A robot's shoulder motor needs a closed cover that also carries off its heat. Datum: robot centre, x outward, y along the motor's axis, z up; the axis lies at x 210, z 0.

What it must do:
- Close on a bracket face at y 122, over foam squeezed to 1.4. The bracket's outline has floor corners at x 210 ± 73, z −82, and top corners at x 210 ± 87, z 90. A cable duct adds a bulge inward to x 24, between z −46 and 56.
- Stay under the robot's base plate, which lies on the bracket at z 90 and reaches out to y 143. The upper screws go in through 12 mm holes in it.
- Fasten to four M4 threads at y 131, 48 either side of the axis, in roof and floor.
- House a motor 100 square that ends at y 356, with plugs on its inner side.
- Press on two heat pads, 40 × 100, centred at y 202. Their seats lie 75 above and 77 below the axis and fall 4° and 3° toward the far end; each pad works at 3.8 thick.
- Pass most of 130 W to air at 40 °C. IP54, 600 a year.
- Be earthed through its screws, for the motor runs on 200 V.

The heat decides the material: a plastic hood would hold it in. A356 cast in sand gives a 3.5 mm wall, and 600 a year justify a pattern and one core, but no die.

The cover tapers from its mouth to its closed end at y 426. The core and the sand need that taper, and it does a second job: roof and floor close on the sloping pads as the cover slides on, so they are squeezed without any screw of their own.

The first 20 mm at the mouth are milled straight inside, to fit over the bracket's lugs. Countersunk M4 screws sit square to the arched roof and floor. The bulge continues the bracket's duct, so the leads run from plug to duct under one skin; its end leans 5° in plan and 10° up and down. A rebate runs along each lower edge. The outside is painted, except the countersinks: they stay bare, because the screws earth the cover.

CAD program (CadQuery, mm):

```python
"""Drive cover."""

import math
import cadquery as cq

SHOULDER_R = 210
CLEAR = {3: 3.4, 4: 4.5, 5: 5.5, 6: 6.6, 8: 9, 10: 11, 16: 17.5}
SEAL_GAP = 1.4
BACK_Y = 122
FOOT_Z = -82
FOOT_HALF = 73
FOOT_SAG = 6
LUG_X = 48
COVER_SCREW_Y = 131
COVER_Y, COLLAR_Y, COVER_END, COVER_WALL = BACK_Y + SEAL_GAP, 143, 426, 3.5
COVER_ROOT = (SHOULDER_R, (FOOT_HALF, FOOT_Z), (86, 78), FOOT_SAG, 9, 5)
COVER_TIP = (199, (56, -66), (67, 54), 7, 12, 9)  # the flank behind the bulge has a degree of draft
COLLAR_TAPER, COVER_EDGE, COVER_BLEND = 0.4, 7, 3  # inside, the collar is milled straight
REBATE_Z, REBATE_OUT, REBATE_IN = (-67, -64), (272, 253), (146, 152)  # at the collar and at the tip
BULGE_ROOT = ((42, -46), (24, 5), (42, 56))
BULGE_TIP = ((48, -39), (31, 4), (48, 48))
BULGE_X, BULGE_FALL, BULGE_END, BULGE_R = 150, 7, 405, 5
BULGE_RAKE, BULGE_ROOF = 5, 10  # degrees by which its end leans, in plan and up and down


def tan(degrees):
    return math.tan(math.radians(degrees))


def across(y):
    """The plane of x and z at y."""
    return cq.Workplane("XZ", origin=(0, y, 0))


def loft(*wires):
    return cq.Workplane(obj=cq.Solid.makeLoft(list(wires), True))


def inward(p, q):
    """The unit normal to the left of the line from p to q."""
    length = math.dist(p, q)
    return (p[1] - q[1]) / length, (q[0] - p[0]) / length


def inset_polygon(points, inset):
    """The corners of a counterclockwise convex polygon, moved in with its sides."""
    corners = []
    for i, (x, z) in enumerate(points):
        before = inward(points[i - 1], points[i])
        after = inward(points[i], points[(i + 1) % len(points)])
        scale = inset / (1 + before[0] * after[0] + before[1] * after[1])
        corners.append((x + scale * (before[0] + after[0]), z + scale * (before[1] + after[1])))
    return corners


def flank_end(low, high, end, rise, inset):
    """Where the right flank meets the arch at one of its ends, both moved in."""
    nx, nz = inward(low, high)
    ux, uz = nz, -nx
    radius = (end[0] ** 2 + rise**2) / (2 * rise)
    middle_z = end[1] + rise - radius
    x, z = end[0] + inset * nx, end[1] + inset * nz - middle_z
    along = x * ux + z * uz
    off = x * nx + z * nz
    t = math.copysign(math.sqrt((abs(radius) - inset) ** 2 - off**2), along) - along
    return x + t * ux, z + t * uz + middle_z


def barrel(y, middle, low, high, sag, crown, radius, inset=0):
    """Straight flanks between an arched floor and roof."""
    foot = flank_end(low, high, low, -sag, inset)
    head = flank_end(low, high, high, crown, inset)
    a, b, c, d = (middle - foot[0], foot[1]), (middle + foot[0], foot[1]), (middle + head[0], head[1]), (middle - head[0], head[1])
    wire = (
        across(y)
        .moveTo(*a)
        .threePointArc((middle, low[1] - sag + inset), b)
        .lineTo(*c)
        .threePointArc((middle, high[1] + crown - inset), d)
        .close()
        .val()
    )
    return wire.fillet2D(max(radius - inset, 1.5), wire.Vertices())


def bulge(y, edges, inset=0):
    low, ridge, high = edges
    points = [(BULGE_X, low[1] - BULGE_FALL), (BULGE_X, high[1]), high, ridge, low]
    wire = across(y).polyline(inset_polygon(points, inset)).close().val()
    return wire.fillet2D(max(BULGE_R - inset, 1.5), sorted(wire.Vertices(), key=lambda v: v.X)[:3])


def rebate(y, x, z, side, grow):
    corner = (x - side * grow, z + grow)
    points = [corner, (x + side * 40, corner[1]), (x + side * 40, z - 40), (corner[0], z - 40)]
    wire = across(y).polyline(points).close().val()
    nearest = min(wire.Vertices(), key=lambda v: math.dist((v.X, v.Z), corner))
    return wire.fillet2D(COVER_BLEND + grow, [nearest])


def seams(body, *parts):
    """The long edges of the body along which its parts meet."""
    own = cq.Compound.makeCompound([e for part in parts for e in part.edges().vals()])
    return body.newObject(
        [
            e
            for e in body.edges().vals()
            if e.Length() > (COVER_END - COLLAR_Y) / 2
            and cq.Vertex.makeVertex(*e.positionAt(0.5).toTuple()).distance(own) > 1e-3
        ]
    )


def cover_body(wall=0):
    """The cover as a solid; with a wall, the room inside it."""
    ridge_x, ridge_z = BULGE_TIP[1]
    hood = loft(bulge(COVER_Y, BULGE_ROOT, wall), bulge(BULGE_END + 15, BULGE_TIP, wall))
    for side in (-1, 1):
        lean = cq.Vector(-tan(BULGE_RAKE), 1, side * tan(BULGE_ROOF))
        end = cq.Plane(origin=(ridge_x, BULGE_END, ridge_z), normal=lean)
        hood = hood.cut(cq.Workplane(end).workplane(offset=-wall).rect(500, 500).extrude(100))

    body = loft(
        barrel(COVER_Y, *COVER_ROOT, wall and wall + COLLAR_TAPER),
        barrel(COLLAR_Y, *COVER_ROOT, wall + COLLAR_TAPER),
        barrel(COVER_END - wall, *COVER_TIP, wall),
    )
    body = body.faces(">Y").edges().fillet(COVER_EDGE - wall)
    for xs, side in ((REBATE_OUT, 1), (REBATE_IN, -1)):
        ends = zip((COLLAR_Y + 1 - wall, COVER_END + 1), xs, REBATE_Z)
        step = loft(*[rebate(y, x, z, side, wall) for y, x, z in ends])
        stepped = body.cut(step)
        body = seams(stepped, body, step).fillet(COVER_BLEND - 1 if wall else COVER_BLEND + 1)
    joined = body.union(hood)
    if wall:
        return seams(joined, body, hood).fillet(COVER_BLEND)
    return joined


def cover_screws():
    """Each screw's place on the collar, square to the roof or the floor."""
    _, low, high, sag, crown, _ = COVER_ROOT
    places = []
    for (half, z), rise in ((high, crown), (low, -sag)):
        radius = (half**2 + rise**2) / (2 * rise)
        for side in (-1, 1):
            way = cq.Vector(side * LUG_X / abs(radius), 0, math.copysign(math.sqrt(1 - (LUG_X / radius) ** 2), rise))
            at = cq.Vector(SHOULDER_R, COVER_SCREW_Y, z + rise - radius) + way * (abs(radius) - COLLAR_TAPER)
            places.append(cq.Plane(origin=at, normal=way))
    return places


SUNK_D = 9  # ISO 10642 M4

cover = cover_body().cut(cover_body(COVER_WALL))
for place in cover_screws():
    cover = cover.copyWorkplane(cq.Workplane(place).workplane(offset=1)).cskHole(
        CLEAR[4], SUNK_D + 2, 90, depth=2 * COVER_WALL + 1
    )

result = cover
```
